The rotor core of a ten-pole servo motor is built from thin layers, in two stacks of 35 mm set end to end. One layer is to be designed.
- Shaft: seat 32.04 mm across, with one groove 5 mm wide whose floor is 13.8 mm from the axis.
- Magnets: ten on each stack, glued on, 18.4 mm wide, with backs curved to a radius of 33 mm. Each must find its place without a jig.
- The magnets of one stack stand 3° round from those of the other, to smooth the torque. Both stacks should come from the same tool.
- Peak torque 28.7 N m, speed up to 3,000 rpm, rotor at about 120 °C.
- Each stack must hold together before it reaches the shaft. It has 69 of these layers and, where the two stacks meet, one end sheet of the same outline and thickness.
- Yearly need: 2.76 million layers.

One tool can make both stacks if the sheet is not symmetrical. A tab in the bore, 4.9 mm wide and 2 mm high, fits the shaft's groove and lies 1.5° off the middle of a pole. Turn the second stack over and its poles lie 1.5° off the other way, which makes the 3° between the rows.

The outside is 66 mm across, to match the magnets' backs. Ten ribs, 1.8 mm wide and 0.9 mm high, stand between the magnets and place each within about 0.15 mm a side.

The bore is stamped at 32 mm, held to +0.01/-0.06, so it is 0.03 to 0.10 mm tight on the shaft. The stacks are warmed and pressed on, and the tab sets their angle.

Material is 0.5 mm electrical steel. Five half-sheared dimples on a 24 mm radius lock the sheets together in the die. They stand out 0.25 mm, so the end sheet has 2 mm holes right through in their place: it takes the last layer's dimples, and the stacks meet flat.

The part in build123d (millimetres):

```python
"""Rotor lamination."""

from math import cos, radians, sin
from build123d import *

SHEET_T = 0.5
DIMPLE_D, DIMPLE_H, DIMPLE_FIT = 2, 0.25, 0.01  # half-sheared dimples lock each sheet to the next in the die
CORE_DIMPLE_R = 24
POLES = 10
CORE_D = 66
CORE_BORE = 32
SKEW = 3
TAB_W = 5
TAB_DEPTH = 2
MAGNET_ANGLES = [k * 360 / POLES + row * SKEW / 2 for row in (1, -1) for k in range(POLES)]


def polar(r, angle):
    return r * cos(radians(angle)), r * sin(radians(angle))


def ring_of(r, angles):
    return [polar(r, a) for a in angles]


CORE_DIMPLES = ring_of(CORE_DIMPLE_R, MAGNET_ANGLES[:POLES:2])


def circles(plane, points, d):
    with BuildSketch(plane, mode=Mode.PRIVATE) as sketch:
        with Locations(*points):
            Circle(d / 2)
    return sketch.sketch


def holes(plane, points, d, depth):
    """Cuts holes from a plane, along its normal; a negative depth goes against it."""
    extrude(circles(plane, points, d), amount=depth, mode=Mode.SUBTRACT)


def level(z):
    return Plane.XY.offset(z)


def rotor_plan():
    """The tab lies half the skew off a pole, so the rear pack is simply turned over."""
    with BuildSketch() as plan:
        Circle(CORE_D / 2)
        with PolarLocations(CORE_D / 2, POLES, 180 / POLES + SKEW / 2):  # ribs that locate the magnets
            Rectangle(1.8, 1.8)
        Circle(CORE_BORE / 2, mode=Mode.SUBTRACT)
        with Locations((-CORE_BORE / 2 + TAB_DEPTH / 4, 0)):
            Rectangle(1.5 * TAB_DEPTH, TAB_W - 0.1)
    return plan.sketch


plan = rotor_plan()
dimples = CORE_DIMPLES
end = False

with BuildPart() as sheet:
    extrude(plan, amount=SHEET_T)
    holes(Plane.XY, dimples, DIMPLE_D, SHEET_T if end else DIMPLE_H)
    if not end:
        extrude(circles(level(SHEET_T), dimples, DIMPLE_D + DIMPLE_FIT), amount=DIMPLE_H)

result = sheet.part
```
